Lower half of the gearbox that turns a sweeping brush under a robot vacuum cleaner. Hair and grit lie right below it.

Datum: the brush's axis at floor level; x toward the motor, z up; mm.
- Output gear: PA6, 48 teeth, module 0.6, z 19.9 to 23.4. Its 7 mm shaft leaves downward; the brush hub's top is at z 16.2.
- Second gear at x = 18, turning on a 2 × 14 steel pin whose foot is at z 16.4; the gear starts at z 19.8.
- Motor pinion at x = 36, hung from the cover.
- Cover: lies on z 29.6, held by 2.2 screws at (9, ±16.1).
- Chassis: bosses at (27, ±21), tops at z 27.6, for 2.6 screws that also pass the cover. A round opening 25.6 across on the brush's axis, in a rim 29.6 across that rises to z 17.3. At x = 18 its floor stays below z 15.
- Output: 160 rpm, 0.025 N m, 0.12 at a jam.
- Serves the left and right brush alike. 100,000 a year.

The output shaft turns slowly under a small load, so it can run in the case itself. That settles the material: acetal, which slides well without a bush. The case is moulded.

It is a tub with round ends of 17.2 mm radius about the brush and motor axes and 1.6 mm walls, which leaves about 0.7 mm round the gear's tips. The shaft's bearing is a neck 10 mm across and 3.3 mm long, with about 0.3 mm of play. It ends 0.3 mm above the hub.

Round the neck hangs a ring 25.4 mm across. It centres the case in the chassis's opening and hinders hair on its way to the shaft. It doesn't shut it out: about 1.2 mm stay open between the ring and the hub's rim, and 0.3 mm between neck and hub, so the brush has to come off now and then to clear the shaft. The steel pin is pressed 3.3 mm deep into a boss that reaches down to z 15.2, just clear of the chassis.

Screw bosses stand in the side walls, cored from below to avoid thick spots. Two ears carry the gearbox. Everything is symmetrical about the line of the axes, so one mould serves both sides.

CAD program (CadQuery, mm):

```python
"""Brush gear case."""

import math
import cadquery as cq

WALL = 2
THIN_WALL = 1.6
RIB = 1.2
LEAST_DRAFT = 0.6
LEAD_IN, PLAY = 0.3, 0.25
THIN_COVE = THIN_WALL / 2
CLEAR = 2.9
SMALL_BOSS = 5
SMALL_PILOT = 1.75
MODULE = 0.6
PINION_TEETH = 12
WHEEL_TEETH = 48
CENTRES = MODULE * (PINION_TEETH + WHEEL_TEETH) / 2
GEAR_LONG = 8.2
PIN = 2
PIN_SHORT = 14
R_CASE = 17.2
PIN_SEAT = PIN - 0.03
PIN_Z = 1.2
FIRST_GEAR = 3.6
CASE_SCREW = 16.1  # screws stand midway between the shafts, so far to each side that their bosses clear the teeth by 0.9
HUB = 24
HUB_HIGH = 16.2
HUB_GAP = 0.8
BOX_LOW = 17.5
BOX_TOP = 29.6
BRUSH_GEAR = 19.9
BRUSH_SHAFT = 7
NECK = 10
BOX_EAR = (27, 21)


def tan(degrees):
    return math.tan(math.radians(degrees))


def abreast(x, y):
    """A point and its mirror image across a gear train."""
    return [(x, y), (x, -y)]


def turned(profile, points=((0, 0),)):
    """A half section (r, z) turned about an upright axis at each point."""
    solid = cq.Workplane("XZ").polyline(profile).close().revolve(360, (0, 0), (0, 1)).val()
    return cq.Workplane("XY").pushPoints(points).eachpoint(lambda place: solid.moved(place))


def post(points, z0, z1, diameter):
    """Round bosses or cores that narrow from z0 to z1."""
    r = diameter / 2
    return turned([(0, z0), (r, z0), (r - abs(z1 - z0) * tan(LEAST_DRAFT), z1), (0, z1)], points)


def bore(points, mouth, end, diameter, draft=0):
    """Holes downward with a lead-in chamfer at their mouth."""
    r = diameter / 2
    return turned([(0, mouth), (r + LEAD_IN, mouth), (r, mouth - LEAD_IN), (r - (mouth - end) * tan(draft), end), (0, end)], points)


def case_body(radius, z):
    """The case's outline drawn from its open top down to z, narrowing on the way."""
    return (
        cq.Workplane("XY", origin=(BOX_LONG / 2, 0, BOX_TOP))
        .slot2D(BOX_LONG + 2 * radius, 2 * radius)
        .extrude(z - BOX_TOP, taper=LEAST_DRAFT)
    )


BOX_LONG, BOX_SCREWS, MOTOR_PLATE = 2 * CENTRES, abreast(CENTRES / 2, CASE_SCREW), BOX_TOP + WALL
BOX_PIN = MOTOR_PLATE - PIN_Z - PIN_SHORT  # foot of the gear's pin; its boss clears the chassis's floor

floor, gear_foot, ring = BOX_LOW + 1.8, MOTOR_PLATE - FIRST_GEAR - GEAR_LONG - 0.1, HUB / 2 + HUB_GAP - 0.1

# The open half of a gear case, with screw bosses in its wall that are cored from outside.
room = (
    case_body(R_CASE - THIN_WALL, floor)
    .faces("<Z").edges().fillet(THIN_COVE)
    .cut(post(BOX_SCREWS, floor, BOX_TOP, SMALL_BOSS + 0.3 + 2 * (BOX_TOP - floor) * tan(LEAST_DRAFT)))
)
ears = (
    cq.Workplane("XY", origin=(BOX_EAR[0], 0, BOX_TOP - WALL))
    .rect(7, 2 * (BOX_EAR[1] + 3.5))
    .extrude(WALL)
    .edges("|Z").fillet(3.2)
)
case = (
    case_body(R_CASE, BOX_LOW)
    .union(post(BOX_SCREWS, BOX_TOP, BOX_LOW, SMALL_BOSS + 0.2))
    .union(ears)
    .cut(room)
    .cut(bore(BOX_SCREWS, BOX_TOP, BOX_TOP - 5.5, SMALL_PILOT + 0.06, LEAST_DRAFT))
    .cut(post(BOX_SCREWS, BOX_LOW, BOX_TOP - 7, 2.4))
)

# Bosses of the gear's pin and of the brush's shaft.
case = (
    case.union(post([(CENTRES, 0)], BOX_LOW + 1, BOX_PIN - RIB, 5.2))
    .union(cq.Workplane("XY", origin=(CENTRES, 0, floor)).circle(5.4 / 2).extrude(gear_foot - floor))
    .union(cq.Workplane("XY", origin=(0, 0, HUB_HIGH + 0.3)).circle(NECK / 2).extrude(BRUSH_GEAR - 0.1 - HUB_HIGH - 0.3))
)

# A ring centres the case in the chassis, and hinders hair on its way to the shaft.
case = case.union(
    turned([(ring - RIB, BOX_LOW + 1), (ring - RIB, BOX_LOW - 1.8), (ring - LEAD_IN, BOX_LOW - 1.8), (ring, BOX_LOW - 1.5), (ring, BOX_LOW + 1)])
)

case = (
    case.cut(bore([(0, 0)], BRUSH_GEAR - 0.1, HUB_HIGH, BRUSH_SHAFT + PLAY + 0.04, LEAST_DRAFT))
    .cut(bore([(CENTRES, 0)], gear_foot, BOX_PIN, PIN_SEAT))
    .cut(cq.Workplane("XY", origin=(0, 0, BOX_TOP - WALL)).pushPoints(abreast(*BOX_EAR)).circle(CLEAR / 2).extrude(WALL))
)

result = case
```
